A palletizing robot stands on a welded pedestal: a floor plate, a top plate and an eight-panel skirt between them. This part is one of the four wide panels.

Measured from the pedestal's centre line and the floor:
- Floor plate: top at 20 mm. Top plate: underside at 400.5 mm.
- The panel's inner face stands 520 mm out at the floor plate and 425 mm out at the top plate.
- Narrow panels adjoin at both sides, turned 45° in plan. On the inner face the joints lie 380 mm off the panel's middle at the foot and 345 mm at the top.
- Floor anchors stand 565 mm out; leave room for their washers.

Worst loads, with both arm drives at peak or the waist hitting its stop: 33 kN along the slope, 18 kN sideways in the panel's plane.

Indoors, with spilled product. 1,200 a year.

The neighbours set the outline: a trapezium 760 mm wide at the foot and 690 mm at the top, leaning 14°. What remains is the plate and its edges.

I use 12 mm S235, which welds readily, laser-cut flat and painted after welding. The 33 kN over 690 × 12 mm gives 4 MPa, so strength does not decide the thickness.

All edges are cut square, with no bevelling. A leaning plate with square ends is taller than its face length suggests, so the length is 389.2 mm: 380.5/cos 14° less 12 × tan 14°. It then just fits between the two plates. The inner edge touches the floor plate and leaves a wedge open by about 3 mm on the outside for the weld. At the sides the inner edges meet, and the 45° turn opens a groove outward that takes the fillet.

CAD program (build123d, mm):

```python
"""Pedestal side, drawn flat: x runs along the foot from its middle, y up the slope, and z outward from the inner face."""

import math
from build123d import *

PEDESTAL_H = 450
TABLE_T = 49.5
SKIRT_TOP, SKIRT_FOOT, SKIRT_T = (425, 80), (520, 140), 12
SOLE_T = 20


def outline(corners):
    """A face through corners (x, y) or (x, y, radius)."""
    points, arcs = [Vector(*c[:2]) for c in corners], []
    for k, (corner, p) in enumerate(zip(corners, points)):
        radius = corner[2] if len(corner) > 2 else 0
        a, b = (points[k - 1] - p).normalized(), (points[(k + 1) % len(points)] - p).normalized()
        half = math.radians(a.get_angle(b)) / 2
        leg = radius / math.tan(half)
        arcs.append((p + a * leg, p + (a + b).normalized() * (radius / math.sin(half) - radius), p + b * leg) if radius else (p,))
    return closed(arcs)


def closed(arcs):
    edges = []
    for arc, following in zip(arcs, arcs[1:] + arcs[:1]):
        if len(arc) == 3:
            edges.append(Edge.make_three_point_arc(*arc))
        edges.append(Edge.make_line(arc[-1], following[0]))
    face = Face(Wire(edges))
    return face if face.normal_at().Z > 0 else closed([arc[::-1] for arc in arcs[::-1]])


def skirt(corner):
    """A panel of the skirt: its distance from the middle at the foot, its lean, its half widths and its length."""
    (r0, w0), (r1, w1) = (((2 * h - c) / math.sqrt(2), c / math.sqrt(2)) if corner else (h, h - c) for h, c in (SKIRT_FOOT, SKIRT_TOP))
    height = PEDESTAL_H - TABLE_T - SOLE_T
    lean = math.atan2(r0 - r1, height)
    return r0, math.degrees(lean), w0, w1, height / math.cos(lean) - SKIRT_T * math.tan(lean)


corner = False

_, _, w0, w1, length = skirt(corner)
with BuildPart() as part:
    extrude(outline([(-w0, 0), (w0, 0), (w1, length), (-w1, length)]), amount=SKIRT_T)

result = part.part
```
